A spinning-disc sprayer hangs under a drone's motor, and this piece carries it from a tilting joint. All heights are below the pivot: the joint is a flat upright face with an M6 bolt, which a 30 mm hand knob tightens from this piece's side, and a curved slot, 7.3 mm wide and 14.5 mm above the pivot, that should limit the tilt to 15° each way; at 118 mm begins the sprayer's housing, 54 mm outside, bored 46 mm for 8.7 mm and 44 mm beyond, with an O-ring of 43 x 1.5 mm on the ledge and two opposed M3 screws at 121.5 mm. In the housing stands the motor, 36 mm across, with its top at 118 mm. A 5 mm lead with an 11 mm plug must get in from the joint's side at 46 mm, where a rubber grommet for a 12 mm hole then closes the way round the lead; 0.4 kg hangs about 155 mm down and is shaken at 3 g, wet with pesticide, and 2,000 are made a year.

The lead has to run down to the sprayer's motor, so the stalk is a tube, 35 mm outside, that flares to 52 mm over the housing. PA6-GF30 is moulded with the parting along the axis. One slide forms the whole bore, which is why it only widens downward.

At the top a 46 mm eye gives the friction joint a broad face. A 7 mm peg, 3 mm high, runs in the slot as the stop. The web behind the face is 4 mm; alone it would see about 22 MPa at 3 g (12 N x 131 mm on 72 mm³), so two ribs stiffen it.

The lower end enters the housing at 45.8 mm, then steps down to 43.7 mm. That leaves 1.15 mm for the 1.5 mm cord, a squeeze of 23 %. The seat is skimmed on a lathe, since a parting line across it would leak. Two blind 3.2 mm sockets take the screws' tips, and a 12 mm port passes the plug.

The model, in build123d:

```python
"""Atomizer stalk."""

import math
from build123d import *

CUT = Mode.SUBTRACT
DRAFT = 1
INSIDE_R, RIB_R = 1.2, 0.6  # inside corners: in the bore and the eye's recess, and where the spigot meets its shoulder
SIDES = (-1, 1)  # left, right
SPRAY_PLUG = (11, 20, 8, 6)
SPRAY_EYE = 46
SPRAY_EYE_W = 14
SPRAY_STOP = (14.5, 7)  # a peg in a curved slot: how far from the pivot, across
STALK_D = 35
STALK_CONE = -100
STALK_END = -118
SPRAY_D = 54
SPRAY_BORE = 46


def corner_arcs(points, r=0):
    """For each corner (x, y) or (x, y, radius) of an outline: where its arc starts, its middle, its end, and its radius (negative clockwise)."""
    spots, out = [Vector(p[0], p[1]) for p in points], []
    for k, here in enumerate(spots):
        radius = points[k][2] if len(points[k]) > 2 else r
        back, on = (spots[k - 1] - here).normalized(), (spots[(k + 1) % len(spots)] - here).normalized()
        half = math.radians(back.get_angle(on)) / 2
        reach = radius / math.tan(half)
        middle = here + (back + on).normalized() * (radius / math.sin(half) - radius) if radius else here
        out.append((here + back * reach, middle, here + on * reach, math.copysign(radius, on.cross(back).Z)))
    return out


def laid(wire, z, on):
    face = Face(wire)
    return (on.location if isinstance(on, Plane) else on) * Pos(0, 0, z) * (face if face.normal_at().Z > 0 else -face)


def outline(points, r=0, z=0, on=Plane.XY):
    arcs, edges = corner_arcs(points, r), []
    for (a, middle, b, radius), following in zip(arcs, arcs[1:] + arcs[:1]):
        if radius:
            edges.append(Edge.make_three_point_arc(a, middle, b))
        if (following[0] - b).length > 1e-6:
            edges.append(Edge.make_line(b, following[0]))
    return laid(Wire(edges), z, on)


def disc(d, at=(0, 0), z=0, on=Plane.XY):
    return laid(Wire.make_circle(d / 2, Plane((at[0], at[1], 0))), z, on)


def half_section(points):
    """Half of a round piece, (radius, z), to revolve about Z."""
    return outline(points, on=Plane.XZ)


ABOVE_Y = Plane.XZ.location
FOLD_SIDE = Plane.XZ.location * Rot(180, 0, 0)  # seen from +y
SPRAY_WEB = 4
STALK_STEP, STALK_SPIGOT, STALK_LEAD, STALK_PORT = STALK_END - 6.5, STALK_END - 11, -46, SPRAY_PLUG[0] + 1
STALK_SCREW = STALK_END - 3.5
STALK_SOCKET = 2.5
O_RING_SEAT = 43.7
STALK_SCREWS = [Pos(0, 0, STALK_SCREW) * Rot(90 * side, 0, 0) for side in SIDES]


def stalk_bore():
    r = STALK_D / 2 - 3
    return Solid.revolve(half_section([(0, -28), (r - 0.8, -35, INSIDE_R), (r, STALK_CONE), (O_RING_SEAT / 2 - 2.6, STALK_END + 1), (O_RING_SEAT / 2 - 2.4, STALK_SPIGOT), (0, STALK_SPIGOT)]), 360, Axis.Z)


r = SPRAY_EYE / 2
with BuildPart() as stalk:
    revolve(half_section([(0, -r - 1.5), (STALK_D / 2 - 0.8, -33, 3), (STALK_D / 2, STALK_CONE + 1, 6), (SPRAY_D / 2 - 1, STALK_END + 1.6, 2), (SPRAY_D / 2 - 1, STALK_END),
                          (SPRAY_BORE / 2 - 0.1, STALK_END, RIB_R), (SPRAY_BORE / 2 - 0.1, STALK_STEP), (O_RING_SEAT / 2, STALK_STEP), (O_RING_SEAT / 2, STALK_SPIGOT + 0.5), (O_RING_SEAT / 2 - 0.5, STALK_SPIGOT), (0, STALK_SPIGOT)]), Axis.Z)
    extrude(disc(SPRAY_EYE, z=0, on=ABOVE_Y), SPRAY_EYE_W - 2, taper=DRAFT)
    extrude(outline([(-16, -12), (-11, -36), (11, -36), (16, -12)], 1, 0.3, ABOVE_Y), SPRAY_WEB, taper=DRAFT)
    extrude([outline([(k * 9, -18), (k * 6, -36), (k * 8.8, -36), (k * 11.8, -18)], 0.5, 0.6, ABOVE_Y) for k in SIDES], SPRAY_EYE_W - 3.4, taper=DRAFT)
    extrude(-disc(SPRAY_EYE - 6, z=SPRAY_EYE_W - 2, on=ABOVE_Y), SPRAY_EYE_W - 2 - SPRAY_WEB, taper=DRAFT, mode=CUT)
    fillet(stalk.edges(Select.LAST).filter_by(GeomType.CIRCLE).filter_by_position(Axis.Y, -SPRAY_WEB - 0.1, 0.1 - SPRAY_WEB), INSIDE_R)
    extrude(disc(SPRAY_STOP[1], (0, -SPRAY_STOP[0]), on=FOLD_SIDE), SPRAY_WEB - 1, taper=DRAFT)
    add(stalk_bore(), mode=CUT)
    extrude([disc(6.2, on=ABOVE_Y), disc(3.4, (0, SPRAY_STOP[0]), on=ABOVE_Y)], SPRAY_WEB, mode=CUT)
    extrude(disc(STALK_PORT, (0, -STALK_LEAD), 5, FOLD_SIDE), STALK_D, mode=CUT)
    extrude([disc(3.2, z=SPRAY_BORE / 2 - STALK_SOCKET, on=place) for place in STALK_SCREWS], STALK_SOCKET, mode=CUT)

result = stalk.part
```
